An air cylinder raises a wafer platen by 100 mm, and the platen's live RF feed ends just above the cylinder. We need a link that passes the cylinder's force round this feed and screens it (13.56 MHz, 600 W).

Heights are from the cylinder rod's end, on the common axis:

- Rod: 16 mm, with an M10 thread. It pushes with up to 1.2 kN.
- Lift yoke: underside at 116 mm, with four holes for M5 screws on a 50 mm circle, at 45 degrees to x. A 14 mm insulated stem comes down through its middle.
- Live block on the stem: x ±16, y -18 to +14, height 47 to 100 mm.
- Two water fittings, 13 mm across, leave the block toward +y at x -5, height 71, and x +5, height 56.
- Matching network: plugs in from -y. Its earthed flange, 76 x 112 mm, lies at y -28 and has holes at x ±33.5, heights 8 and 108 mm.

Guide rods at x ±78 mm limit the width. One per machine, 12 a year.

Force has to go round the live block and RF has to stay inside, so the link is a box with one open side, which the network's flange closes. It is milled from 6061-T6 bar, 76 x 56 x 116 mm, and left bare so that its joints conduct.

The cavity is 58 mm wide, which leaves 13 mm of air on each side of the block, and 10 mm behind it. The side walls are 9 mm thick because they take the flange's M4 threads. The back wall is only 4 mm. Its 32 x 38 mm window lets both water fittings out with at least 4.5 mm to spare.

The 10 mm floor takes the cylinder's push at its middle: 1,200 x 67 / 4 = 20,000 N mm. Beside the 11 mm screw hole 45 mm of width is left, so the stress is 27 MPa. The roof is 8 mm thick, with four 5.5 mm screw holes and a 16 mm hole that clears the stem by 1 mm.

The model, in FreeCAD:

```python
"""Rod extension. Joins the cylinder's rod to the yoke, and screens the live feed block; the matching network closes its open side."""

import math
import FreeCAD as App
import Part
from FreeCAD import Vector

LIFT_PLATE = 16
BELLOWS = (59, 39, 160)
SHAFT_FOOT = 36
BELLOWS_Z = -LIFT_PLATE - BELLOWS[2]
YOKE_Z = BELLOWS_Z - SHAFT_FOOT - LIFT_PLATE
ETCH_GUIDE_ROD = 340
ETCH_BASE_Z = -2 * LIFT_PLATE - ETCH_GUIDE_ROD
FOOT_CIRCLE = 50
ROD_OUT = 28
EXTENSION, FEED_BOX, FEED_ROOF, FEED_FLOOR, FEED_BOX_HOLES = YOKE_Z - ETCH_BASE_Z - ROD_OUT, (76, 56), 8, 10, (67, 100)
FEED_Z = YOKE_Z - FEED_ROOF - 8
FEED_PORTS = [(-5, -29), (5, -44)]
COARSE = {3: 0.5, 4: 0.7, 5: 0.8, 6: 1, 8: 1.25, 10: 1.5, 12: 1.75, 16: 2}
CENTRE = [(0, 0)]


def spot(axis, u, v, along):
    return {"Z": Vector(u, v, along), "X": Vector(along, u, v), "Y": Vector(u, along, v)}[axis]


def corners(wide, long):
    return [(u * wide / 2, v * long / 2) for u in (-1, 1) for v in (-1, 1)]


def polar(radius, angle):
    return radius * math.cos(math.radians(angle)), radius * math.sin(math.radians(angle))


def bolt_circle(d, count=4, start=45):
    return [polar(d / 2, start + 360 * k / count) for k in range(count)]


def around(centres, pattern):
    return [(u + du, v + dv) for u, v in centres for du, dv in pattern]


def drill(shape, d, a, b, at=CENTRE, axis="Z"):
    for u, v in at:
        shape = shape.cut(Part.makeCylinder(d / 2, b - a, spot(axis, u, v, a), spot(axis, 0, 0, 1)))
    return shape


def tap(shape, thread, a, b, at=CENTRE, axis="Z"):
    """A blind thread from the face at a to b, and the core hole under it; thread is a metric size."""
    pitch = COARSE[thread]
    shape = drill(shape, thread, a, b, at, axis)
    return drill(shape, core_size(thread, pitch), a, b + math.ceil(2 * pitch), at, axis)


def core_size(d, pitch):
    return round(d - pitch, 1)


def pocket(shape, wide, long, radius, a, b, z):
    """A rectangle with round corners, centred at height z and cut along Y from a to b."""
    block = Part.makeBox(wide, b - a, long, Vector(-wide / 2, a, z - long / 2))
    along_y = [e for e in block.Edges if abs(e.Vertexes[0].Y - e.Vertexes[-1].Y) > 1]
    return shape.cut(block.makeFillet(radius, along_y))


wide, deep = FEED_BOX
high, block_top = EXTENSION - FEED_FLOOR - FEED_ROOF, FEED_Z - ETCH_BASE_Z - ROD_OUT

part = Part.makeBox(wide, deep, EXTENSION, Vector(-wide / 2, -deep / 2, 0))
part = pocket(part, wide - 18, high, 6.5, -deep / 2, deep / 2 - 4, FEED_FLOOR + high / 2)
part = pocket(part, 32, 38, 10, 0, deep / 2, block_top + (FEED_PORTS[0][1] + FEED_PORTS[1][1]) / 2)
part = drill(part, 11, 0, FEED_FLOOR)
part = drill(part, 16, EXTENSION - FEED_ROOF, EXTENSION)
part = drill(part, 5.5, EXTENSION - FEED_ROOF, EXTENSION, bolt_circle(FOOT_CIRCLE))
part = tap(part, 4, -deep / 2, 11 - deep / 2, around([(0, EXTENSION / 2)], corners(*FEED_BOX_HOLES)), "Y")

result = part.removeSplitter()
Part.show(result)
```
